In a magnetic construction toy, this flat piece spans two cells of the grid. It serves as a stiffener or, hung on two balls, as a flap such as a tail end. Origin: its middle, in the plane of the ball centres.

- Steel balls of 10 mm at x = -29, 0 and 29, y = ±14.5. Any of them may be used, and two at one end must work as a hinge.
- Bought magnets: 3 mm long, 4 mm nose, 5 mm behind. The bare nose touches the ball; the axis leaves the plane along a cube's diagonal.
- Each magnet pulls about 4 N and must never come loose in a child's hands.
- Neighbours fill the next cells, so stay inside 58 × 29 mm.
- Light enough for ball friction to hold it.
- 10,000 a year.

Loose magnets are the danger here, so the brace is ABS moulded round all six. Plastic lies in front of each magnet's step, which bears on it with π/4 × (5² - 4²) = 7 mm². At 4 N that is 0.6 MPa.

The plan is 57.6 × 28.6 mm, 0.2 mm inside the neighbours' planes all round. Height follows from the magnets: tilted on the diagonal, their backs reach 6.66 mm above the ball plane. The top at 7.4 mm leaves about 0.7 mm of skin over them, broken only by the 1 mm marks of the pins that hold the magnets in the mould.

A solid block would be heavy and would sink, so the underside is pocketed to 1.5 mm walls. One rib runs along the middle and three run across, each 1.17 mm thick at the roof and 1.05 mm at its lower edge. Walls remain round each seat and magnet.

Seats have a 5.1 mm radius, so the brace turns freely on its balls. The core forms pockets and seats together, and no slide is needed.

The part in FreeCAD (millimetres):

```python
"""Flat brace."""

import math
import FreeCAD as App
import Part
from FreeCAD import Vector

PITCH = 29
GRID = PITCH / 2
BALL = 10
GAP = 0.2  # a module's face stands this far behind the grid plane
HALF = GRID - GAP
EDGE = 1.3  # radius of the outer edges
DRAFT = 0.6
SLOPE = math.tan(math.radians(DRAFT))
SEAT = BALL / 2 + 0.1
MAGNET_D = 4
MAGNET_L = 3
MAGNET_STEP_D, MAGNET_NOSE = 5, 1.5  # behind its nose, a step of 7 mm2 bears on a collar of plastic 1.9 deep
NEST_D, NEST_AT, NEST_TOP = 4, 3.7, 2.5  # in the mould a magnet clings in a steel nest under its nose
PIN_MARK_D, PIN_MARK_AT = 1, 3.6  # and a pin holds it down
WALL = 1.5
PLATE = 7.4
ARCH_TOP = 9.8
RIB_T = 1.25
SIGNS = (1, -1)
Z = Vector(0, 0, 1)
ARCH_MAGNETS = [(Vector(sx * PITCH, sy * GRID, 0), Vector(-sx, -sy, 1).normalize()) for sx in SIGNS for sy in SIGNS]
FLAT_MAGNETS = ARCH_MAGNETS + [(Vector(0, sy * GRID, 0), Vector(sy, -sy, 1).normalize()) for sy in SIGNS]


def rounded_outline(x, y, radius, z):
    """A rounded rectangle that reaches from -x to x and from -y to y."""
    edges = []
    corners = ((1, 1, 0), (-1, 1, 90), (-1, -1, 180), (1, -1, 270))
    arcs = []
    for sx, sy, start in corners:
        centre = Vector(sx * (x - radius), sy * (y - radius), z)
        arcs.append([
            centre + Vector(math.cos(math.radians(a)), math.sin(math.radians(a)), 0) * radius
            for a in (start, start + 45, start + 90)
        ])
    for i, points in enumerate(arcs):
        edges.append(Part.Arc(*points).toShape())
        edges.append(Part.LineSegment(points[2], arcs[(i + 1) % 4][0]).toShape())
    return Part.Wire(edges)


def upright(shape, point, way):
    """Stands a round shape at a point, with its seam on the side away from the magnet."""
    angle = math.degrees(math.atan2(-way.y, -way.x))
    shape.Placement = App.Placement(point, App.Rotation(Z, angle))
    return shape


def magnet_side():
    """A magnet's outline from its back to its face, as radius and height."""
    nose, step = MAGNET_D / 2, MAGNET_STEP_D / 2
    return (0, MAGNET_L), (step, MAGNET_L), (step, MAGNET_NOSE), (nose, MAGNET_NOSE), (nose, 0)


def ball_seat():
    """The hollow for a ball whose highest point is the origin, flat where the magnet shows, and the magnet's own room."""
    flat = MAGNET_D / 2 + 0.15
    blend = math.atan2(flat, BALL / 2) + math.acos(SEAT / math.hypot(flat, BALL / 2))
    tangent = (SEAT * math.sin(blend), SEAT * math.cos(blend) - BALL / 2)
    side = [(0, -BALL / 2 - SEAT), *magnet_side(), (flat, 0), tangent]
    points = [Vector(r, 0, z) for r, z in side]
    arc = Part.Arc(points[-1], Vector(SEAT, 0, -BALL / 2), points[0]).toShape()
    profile = Part.Face(Part.Wire(Part.makePolygon(points).Edges + [arc]))
    return profile.revolve(Vector(0, 0, 0), Z, 360)


def holding_pin(ball, way):
    """The mould's pin that comes down on the rim of a magnet."""
    foot = ball + Vector(math.copysign(PIN_MARK_AT, way.x), math.copysign(PIN_MARK_AT, way.y), BALL / 2)
    return Part.makeCylinder(PIN_MARK_D / 2, MAGNET_L, foot)


def cut_seats(part, magnets):
    """The seat, the magnet's room, and the marks of the nest and the pin that hold the magnet in the mould."""
    for ball, way in magnets:
        outside = Vector(-way.x, -way.y, -way.z / 2).cross(way).cross(way).normalize()
        seat = ball_seat()
        turn = App.Rotation(outside, way.cross(outside), way, "ZXY")
        seat.Placement = App.Placement(ball + way * (BALL / 2), turn)
        part = part.cut(seat)
        nest_at = ball + Vector(way.x, way.y, 0).normalize() * NEST_AT
        part = part.cut(upright(Part.makeCylinder(NEST_D / 2, NEST_TOP), nest_at, way))
        part = part.cut(holding_pin(ball, way))
    return part


def brace_body(inset=0):
    """A brace's outside, before its underside is shaped; with an inset, the room inside."""
    base = 0 if inset else GAP
    top = PLATE - inset
    x, y = PITCH - GAP - inset, HALF - inset
    radius = 0.5 if inset else EDGE + 0.3
    taper = (top - base) * SLOPE
    body = Part.makeLoft([
        rounded_outline(x, y, radius, base),
        rounded_outline(x - taper, y - taper, radius - taper, top),
    ], True, True)
    if not inset:
        body = body.makeFillet(EDGE, [e for e in body.Edges if e.CenterOfMass.z > top - 0.01])
    return body


magnets = FLAT_MAGNETS
depth = ARCH_TOP + GAP

pockets = brace_body(WALL)
for radius, reach in ((SEAT + WALL, 0), (MAGNET_STEP_D / 2 + 1, BALL / 2 + MAGNET_L - 1)):  # walls round the seats and the magnets
    for ball, way in magnets:
        wall = Part.makeCone(radius - depth * SLOPE, radius, depth)
        foot = Vector(ball.x + reach * way.x, ball.y + reach * way.y, -GAP)
        pockets = pockets.cut(upright(wall, foot, way))

# a rib along the middle, one across each cell and one between the notches
top, bottom = RIB_T / 2, RIB_T / 2 - depth * SLOPE
rib = Part.Face(Part.makePolygon([
    Vector(-PITCH, -bottom, -GAP),
    Vector(-PITCH, bottom, -GAP),
    Vector(-PITCH, top, ARCH_TOP),
    Vector(-PITCH, -top, ARCH_TOP),
    Vector(-PITCH, -bottom, -GAP),
])).extrude(Vector(2 * PITCH, 0, 0))
pockets = pockets.cut(rib)
for k in (-1, 0, 1):
    pockets = pockets.cut(rib.rotated(Vector(0, 0, 0), Z, 90).translated(Vector(k * GRID, 0, 0)))

part = brace_body()
for pocket in pockets.Solids:
    if pocket.Volume > 25:
        part = part.cut(pocket)
part = cut_seats(part, magnets)

result = part
Part.show(result)
```
